Something springy must press the upturned edge of a coffee filter's wire screen against the glass all round, without rubber. The bore is 91 ±0.5 mm and the screen 0.25 mm thick; out of the glass the screen's inside should be held at 46.05 mm radius. The part is carried by a steel plate with 70 slots round its rim, 2.2 mm wide, whose outer edges lie at 39.9 mm radius and whose rolled bead reaches 43.9 mm. Friction at the glass, taken as 0.2, has to hold up a plunger that weighs 1 N, while the push to move it should stay easy. It works in coffee at 96 °C and is washed often; 200,000 a year.

Holding 1 N at a friction of 0.2 takes 5 N on the glass; I aim at about 10 N, to allow for tolerance and slippery glass. A coil closed into a ring gives that evenly. It has 70 turns, one for each slot, 6.8 mm across, on a 42.65 mm radius, so the turns go round the bead and reach the screen.

The wire is 0.6 mm stainless spring steel 301. Its rate is 70,000 × 0.6⁴ / (8 × 6.2³ × 70) = 0.068 N/mm. The ring's length is 268 mm, and it is wound 20 mm longer, so it already presses on the slots' edges. The bore takes up 5 mm more. That makes 1.7 N of thrust, and 2π times as much on the glass.

A spring coiler winds it straight, 288 mm long, which is quick and cheap. It is then screwed through the plate's slots, like the wire of a notebook, and bends into the ring as it goes. Its ends meet under the bead with a 0.2 mm gap, for a crimped tube.

The model, in CadQuery:

```python
"""Edge coil."""

from math import cos, radians, sin
import cadquery as cq

GLASS_D = 95
GLASS_WALL = 2
BORE_R = GLASS_D / 2 - GLASS_WALL
TURNS, COIL_D = 70, 6.8
WIRE = 0.6
END_GAP = 0.2
MESH_T = 0.25
PRELOAD = 0.8  # coil and mesh are drawn as they stand out of the glass: the bore squeezes them by this much a side
MESH_R = BORE_R + PRELOAD
RING_R = MESH_R - MESH_T - COIL_D / 2


def polar(r, angle, z=0):
    return cq.Vector(r * cos(radians(angle)), r * sin(radians(angle)), z)


def half_turns():
    """The coil's centre line: half circles, over the plate's rim and back under it through a hole."""
    arm, step = (COIL_D - WIRE) / 2, 180 / TURNS
    ends = [polar(RING_R + arm * (1 if k % 2 else -1), k * step) for k in range(2 * TURNS + 1)]
    return [
        cq.Edge.makeTangentArc(a, cq.Vector(0, 0, -1 if k % 2 else 1), b)
        for k, (a, b) in enumerate(zip(ends, ends[1:]))
    ]


def coil_wire():
    """The wire starts and ends at the bottom of a turn, under the plate's bead."""
    *arcs, last = half_turns()
    gap = END_GAP / 2 / last.Length()
    head = cq.Edge.makeTangentArc(last.positionAt(0.5 + gap), last.tangentAt(0.5 + gap), last.endPoint())
    tail = cq.Edge.makeTangentArc(last.startPoint(), last.tangentAt(0), last.positionAt(0.5 - gap))
    return [head, *arcs, tail]


arcs = coil_wire()
coil = (
    cq.Workplane(cq.Plane(origin=arcs[0].startPoint(), normal=arcs[0].tangentAt(0)))
    .circle(WIRE / 2)
    .sweep(cq.Wire.assembleEdges(arcs), transition="transformed")
)

result = coil
```
